- Wraps the front of a prosthetic calf, takes its knocks and hides six screws that hold two rigid half covers. Datum: knee axis; x forward, z up.
- The covers meet on the middle plane and have a bed for the panel, 1.8 mm below their outer skin. The panel must finish flush.
- The panel's limit, seen from the side, runs down and back at 45° from the front near z −44 to about (−15, −104), then to (−2, −207), and forward along z −207, with corners of R28 and R12. The bed's edge stands 0.3 mm outside it at the front seam, and up to 0.9 mm at the sides.
- Holes in the bed, which is 1.8 mm thick: three of Ø5.2 on the front seam at z −68, −125 and −185; on each side, Ø5.4 at (−4, −114) and (3, −175).
- Screws to hide, on each side: (24, −78), (6, −135), (6, −200.5).
- Must come off and go back by hand, many times. Rain, kerbs, table legs.
- 1,500 a year.

A panel that is knocked and pulled off often should flex, not crack, so it is TPU. Injection moulding gives the curved skin and the fasteners in one shot.

It is 1.8 mm thick, which fills the bed flush. Its outline follows the bed, with corners of R28 and R12, and covers all six screws.

Three studs hold the front. Each has a Ø5 shank and a Ø6.2 head that squeezes through its 5.2 mm hole and snaps behind the cover. The head tapers, so it finds the hole. On each side two buttons, Ø5 and 0.7 mm high, drop into their holes and stop the edges from sliding. They are low enough for a thumb to lift them out.

The same softness lets studs and buttons strip from the mould's core, so the mould needs no slides for them.

CAD program (CadQuery, mm):

```python
"""Shin panel."""

import math
import cadquery as cq

SHIN_ROWS = [(-4, -22, 4, 37, 29, 4, 4), (8, -23, 4, 43, 31, 4, 4), (22, -23, 4, 45, 33, 4, 4), (45, -24, 2, 44, 34, 4, 3.6),
             (68, -26, -4, 44, 35, 3.6, 3.2), (85, -34, -12, 44, 35, 3, 2.8), (102, -42, -17, 43, 35, 2.8, 2.6), (120, -42, -17, 42, 35, 2.8, 2.6),
             (165, -35, -12, 39, 31, 2.8, 2.6), (200, -29, -7, 36, 28, 2.8, 2.6), (209, -27, -5, 34, 27, 2.7, 2.5), (216, -25, -2, 30, 25, 2.4, 2.3)]
ALONG_SHIN = cq.Plane(origin=(0, 0, 0), xDir=(0, 0, -1), normal=(0, -1, 0))
PANEL_T = 1.8
DRAFT = 2
PANEL_OUTLINE, PANEL_CORNERS = [(60, -29), (-15, -104), (-2, -207), (60, -207)], (28, 12)
STUD_D, STUD_HEAD_D, STUD_ZS, BUTTONS, BUTTON_D, BUTTON_H = 5, 6.2, (-68, -125, -185), [(-4, -114), (3, -175)], 5, 0.7


def section(s, u0, um, u1, half, n0, n1, lean=0.0):
    """An egg-shaped outline across X, as two mirrored curves that lean in from the parting by the draft."""
    turns = [k * math.pi / 400 for k in range(401)]
    run_in = min(lean * half, 0.3 * min(u1 - um, um - u0))
    fine = []
    for k, t in enumerate(turns):
        reach, n = (u1 - um, n1) if k <= 200 else (um - u0, n0)
        rise = math.sin(t) ** (2 / n) if 0 < k < 400 else 0
        fine.append(cq.Vector(s, um + (reach - run_in * rise) * math.copysign(abs(math.cos(t)) ** (2 / n), math.cos(t)), half * rise))
    run = [0]
    for a, b in zip(fine, fine[1:]):
        run.append(run[-1] + (b - a).Length)
    points = [fine[0]]
    for k in range(1, 14):
        d = run[-1] * k / 14
        i = sum(r <= d for r in run) - 1
        points.append(fine[i] + (fine[i + 1] - fine[i]) * ((d - run[i]) / (run[i + 1] - run[i])))
    points.append(fine[-1])
    edges = []
    for side in (1, -1):
        ways = [cq.Vector(0, -run_in, way * side * half).normalized() * (run[-1] / 14) for way in (1, -1)]
        edges.append(cq.Edge.makeSpline([cq.Vector(s, p.y, side * p.z) for p in points], ways, parameters=list(range(15)), scale=False))
    return cq.Wire.assembleEdges(edges)


def even(rows, count):
    """Rows at even steps, on curves that pass through the given ones and never overshoot them."""
    steps = [math.hypot(b[0] - a[0], max(abs(b[i] - a[i]) for i in (1, 3, 4))) for a, b in zip(rows, rows[1:])]
    rates = [[(v - u) / h for u, v in zip(a, b)] for a, b, h in zip(rows, rows[1:], steps)]
    slopes = [rates[0], *([2 * p * q / (p + q) if p * q > 0 else 0 for p, q in zip(a, b)] for a, b in zip(rates, rates[1:])), rates[-1]]
    out = []
    for i in range(count):
        s, k = i * sum(steps) / (count - 1), 0
        while k < len(steps) - 1 and s > steps[k]:
            s, k = s - steps[k], k + 1
        t, h = s / steps[k], steps[k]
        out.append([(1 + 2 * t) * (1 - t) ** 2 * a + t * (1 - t) ** 2 * h * p + t * t * (3 - 2 * t) * b + t * t * (t - 1) * h * q
                    for a, b, p, q in zip(rows[k], rows[k + 1], slopes[k], slopes[k + 1])])
    return out


def skin(rows, at, wall=0.0, past=0.0, draft=0.0, count=22):
    """A smooth solid through rows, or the room that lies wall inside it. past: how far an open end runs on."""
    near = [(rows[max(k - 1, 0)], rows[min(k + 1, len(rows) - 1)]) for k in range(len(rows))]
    inset = [[wall * math.hypot(1, (b[i] - a[i]) / (b[0] - a[0])) for i in (1, 3, 4)] for a, b in near]
    rows = [(r[0], r[1] + d[0], r[2], r[3] - d[1], r[4] - d[2], *r[5:]) for r, d in zip(rows, inset)]
    rows[0] = (rows[0][0] - past, *rows[0][1:])
    rows[-1] = (rows[-1][0] + past, *rows[-1][1:])
    lean = math.tan(math.radians(draft))
    return cq.Solid.makeLoft([section(*r, lean).moved(cq.Location(at)) for r in even(rows, count)])


def shin_skin(wall=0.0):
    """The shin's outside, or the room that lies wall inside it; each deeper room runs further past the open ends."""
    return skin(SHIN_ROWS, ALONG_SHIN, wall, past=wall / 2, draft=DRAFT)


def shin_front(z, room):
    """Where the skin, or a room inside it, crosses the middle plane in front."""
    line = cq.Edge.makeLine(cq.Vector(0, 0, z), cq.Vector(100, 0, z))
    return max(v.X for v in line.intersect(room).Vertices())


def panel_room():
    """Behind the panel: it lies on the covers' bed, and its studs and buttons snap into them."""
    buttons = (
        cq.Workplane("XZ")
        .pushPoints(BUTTONS)
        .circle(BUTTON_D / 2)
        .extrude(45, both=True)
        .cut(cq.Workplane(obj=shin_skin(PANEL_T + BUTTON_H)))
    )
    room = cq.Workplane(obj=shin_skin(PANEL_T)).cut(buttons)
    bed = shin_skin(2 * PANEL_T)
    for z in STUD_ZS:
        x = shin_front(z, bed) - 0.3
        stud = cq.Workplane("YZ", origin=(x, 0, z)).circle(STUD_D / 2).extrude(4)
        head = cq.Solid.makeCone(STUD_HEAD_D / 2, STUD_D / 2 - 1, 2.4, cq.Vector(x, 0, z), cq.Vector(-1, 0, 0))
        room = room.cut(stud).cut(cq.Workplane(obj=head))
    return room


def panel_zone(reach=45):
    zone = cq.Workplane("XZ").polyline(PANEL_OUTLINE).close().extrude(reach, both=True)
    for (x, z), radius in zip(PANEL_OUTLINE[1:], PANEL_CORNERS):
        zone = zone.edges("|Y").edges(cq.selectors.NearestToPointSelector((x, 0, z))).fillet(radius)
    return zone


result = cq.Workplane(obj=shin_skin()).intersect(panel_zone()).cut(panel_room())
```
